Needed: 200,000 a year of the robot-side half of a toy's idle side wheel. It closes the wheel and keeps the soft tread on. Distances run outward along the wheel's axis from the robot's middle.

- Stub axle: 8.0 mm pilot from 46.6 to 48.2 mm, with a 9.9 mm seat at 46.6 mm.
- Outer hub: its sleeve ends at 51 mm, 49.0 mm inside and 51.8 mm outside.
- Tread: on that sleeve, from 51 mm outward, 59 mm across its ribs.
- Torso wall: at 45.5 mm straight above the axle. Its 1° draft brings it out to 46.0 mm at the front and rear of the rim. The wheel tilts up to 3.6° as it rides over bumps, play in its bearings included, and its rim must not rub.
- A child may hook a finger behind the rim and pull outward with 90 N.
- Drops from 850 mm, indoors.

The tilt decides the shape. At a radius of 27 mm, 3.6° brings the top of the rim 1.7 mm nearer to the torso. A flat disc at 46.6 mm would have only 1.1 mm and would rub. I dish the disc by 1.3 mm, so the top of its rim starts 2.4 mm away and keeps about 0.7 mm, or 0.6 mm a little to either side, where the wall comes out.

A small collar round the axle, out to 7 mm radius, stands 0.2 to 0.3 mm from the torso. It takes an inward push close to the centre, where drag is low. As the wheel tilts, the top of the collar comes up to 0.4 mm nearer, so it rubs on the torso then too. That holds the wheel outward and only adds to the rim's gap.

The 8.1 mm hole centres on the pilot. A ring 1.5 mm high enters the sleeve and keeps both hubs in line. The flat face at 51 mm bears on the end of the sleeve, so an outward pull goes straight into the outer hub. It reaches 55.2 mm across and so overlaps the side of the tread.

ABS, injection moulded, takes the knocks. The shape is turned all round and needs no slide.

The part in OpenSCAD (millimetres):

```openscad
// Inner hub.

$fn = 180;

THIN = 1.6;
PLAY = 0.2;
ARCH_X = 45.5;
HUB_R = 27.6;
TREAD_BORE = 26;
HUB_IN = 46.6;
TREAD_IN = 51;
HUB_DISH = 1.3;
STUB_R = 5;
STUB_PILOT = 4;
WHEEL_JOURNAL_R = 7;

function xy(p) = [p[0], p[1]];
function unit(v) = v / norm(v);

// The arc of radius r that rounds the corner p between a and b.
function arc(a, p, b, r, steps = 16) =
    let (
        u = unit(a - p),
        v = unit(b - p),
        half = acos(u * v) / 2,
        centre = p + unit(u + v) * r / sin(half),
        from = p + u * r / tan(half) - centre,
        to = p + v * r / tan(half) - centre,
        start = atan2(from[1], from[0]),
        sweep = atan2(from[0] * to[1] - from[1] * to[0], from * to)
    )
    [for (i = [0 : steps])
        let (t = start + sweep * i / steps)
        centre + r * [cos(t), sin(t)]];

// A face through corners (u, v) or (u, v, radius).
module outline(points) {
    n = len(points);
    polygon([
        for (k = [0 : n - 1])
            let (p = points[k])
            each len(p) > 2
                ? arc(xy(points[(k + n - 1) % n]), xy(p), xy(points[(k + 1) % n]), p[2])
                : [p]
    ]);
}

// Corners (r, z) or (r, z, radius) revolved about Z.
module turned(profile) {
    rotate_extrude() outline(profile);
}

// It is dished, to stay clear of the torso as the wheel rides up.
module inner_hub() {
    boss = ARCH_X + 0.3;
    back = HUB_IN + HUB_DISH;
    turned([
        [STUB_PILOT + 0.05, HUB_IN],
        [STUB_R + PLAY, HUB_IN],
        [STUB_R + 0.3, boss],
        [WHEEL_JOURNAL_R, boss],
        [WHEEL_JOURNAL_R + 0.5, HUB_IN],
        [HUB_R - 0.5, back, 2],
        [HUB_R, TREAD_IN],
        [TREAD_BORE - 1.6, TREAD_IN],
        [TREAD_BORE - 1.7, TREAD_IN + 1.5],
        [TREAD_BORE - 2.8, TREAD_IN + 1.5],
        [TREAD_BORE - 3, back + THIN, 0.5],
        [WHEEL_JOURNAL_R, HUB_IN + THIN],
        [STUB_PILOT + 0.05, HUB_IN + THIN]
    ]);
}

inner_hub();
```
